A gear has to turn a crane's lift screw and also pass on the screw's pull, because it is clamped between a castle nut (55 mm across flats) below and the inner ring of a thrust bearing, about 61 mm across, 53 mm above. It sits on a 40 mm shaft with a 12 × 8 × 40 mm key that stands 3 mm proud, and meshes at 135 mm centres with a hardened 22-tooth pinion of module 3, whose teeth reach from 2 mm below the nut's face to 42 mm above it. If the lift is driven into its stop, the wheel sees 165 N·m and 67 kN along the shaft; it runs in gear oil, and 200 a year are needed.

The wheel is a spacer under heavy load as well as a gear. Centres of 135 mm give 2 × 135 / 3 − 22 = 68 teeth. They are 40 mm wide, so the pinion overlaps them by 2 mm at each side.

A hub 70 mm across carries on from the toothed disc to 53 mm and covers the whole back of the bearing ring. The tightest face is under the nut, a ring of 41 to 55 mm: 67 kN on about 1,020 mm², with the keyway taken out, is 66 MPa.

The key pushes with 165 / 0.020 = 8.3 kN on 28 × 3 mm of keyway flank, or 98 MPa. Quenched and tempered 42CrMo4 takes both without hardening. The wheel is turned from a slice of bar, hobbed, and broached for the key. The bore is ground, since it sets how true the teeth run.

The part in FreeCAD (millimetres):

```python
"""Screw wheel."""

import math
import FreeCAD as App
import Part
from FreeCAD import Vector

WHEEL_Z = 802
THRUST_Z = 855
WHEEL_SEAT = 40
SLOW_M = 3
SLOW_TEETH = (22, 68)
BACKLASH = 0.12
WHEEL_W = 40
SCREW_KEY = (12, 8, 40)
HUB_KEY_DEPTH = 3.3


def half_section(points):
    """(radius, z) corners on the XZ plane."""
    corners = [Vector(r, 0, z) for r, z in points]
    return Part.Face(Part.makePolygon(corners + corners[:1]))


def gear_section(module, teeth):
    """Involute teeth of 20 degrees, the first on +X."""
    pitch, alpha = module * teeth / 2, math.radians(20)
    base, tip, root = pitch * math.cos(alpha), pitch + module, pitch - 1.25 * module

    def flank(r, side, turn):
        pressure = math.acos(min(base / r, 1))
        half = (math.pi * module / 2 - BACKLASH) / (2 * pitch) + math.tan(alpha) - alpha - math.tan(pressure) + pressure
        return Vector(r * math.cos(turn + side * half), r * math.sin(turn + side * half), 0)

    def flank_edge(side, turn):
        curve = Part.BSplineCurve()
        curve.interpolate([flank(r, side, turn) for r in radii])
        return curve.toShape()

    step = 2 * math.pi / teeth
    radii = [root + (tip - root) * (k / 5) ** 1.5 for k in range(6)]
    edges = []
    for turn in (k * step for k in range(teeth)):
        edges.append(flank_edge(-1, turn))
        edges.append(Part.Arc(flank(tip, -1, turn), flank(tip, 0, turn), flank(tip, 1, turn)).toShape())
        edges.append(flank_edge(1, turn))
        edges.append(Part.Arc(flank(root, 1, turn), flank(root, 0, turn + step / 2), flank(root, -1, turn + step)).toShape())
    return Part.Face(Part.Wire(edges))


def hub_keyway(bore, key):
    return Part.makeBox(bore / 2 + HUB_KEY_DEPTH, key[0], 200, Vector(0, -key[0] / 2, -100))


def screw_wheel():
    bore, hub, top = WHEEL_SEAT / 2, 35, THRUST_Z - WHEEL_Z
    rim = gear_section(SLOW_M, SLOW_TEETH[1]).extrude(Vector(0, 0, WHEEL_W))

    boss = Part.makeCylinder(hub, top - WHEEL_W, Vector(0, 0, WHEEL_W))
    boss = boss.makeChamfer(1, [e for e in boss.Edges if e.CenterOfMass.z > top - 0.01])

    # bore, chamfered at both ends
    hole = half_section([(0, 0), (bore + 0.5, 0), (bore, 0.5), (bore, top - 1), (bore + 1, top), (0, top)])
    hole = hole.revolve(Vector(0, 0, 0), Vector(0, 0, 1), 360)

    return rim.fuse(boss).removeSplitter().cut(hole)


gear = screw_wheel().cut(hub_keyway(WHEEL_SEAT, SCREW_KEY))

result = gear.removeSplitter()
Part.show(result)
```
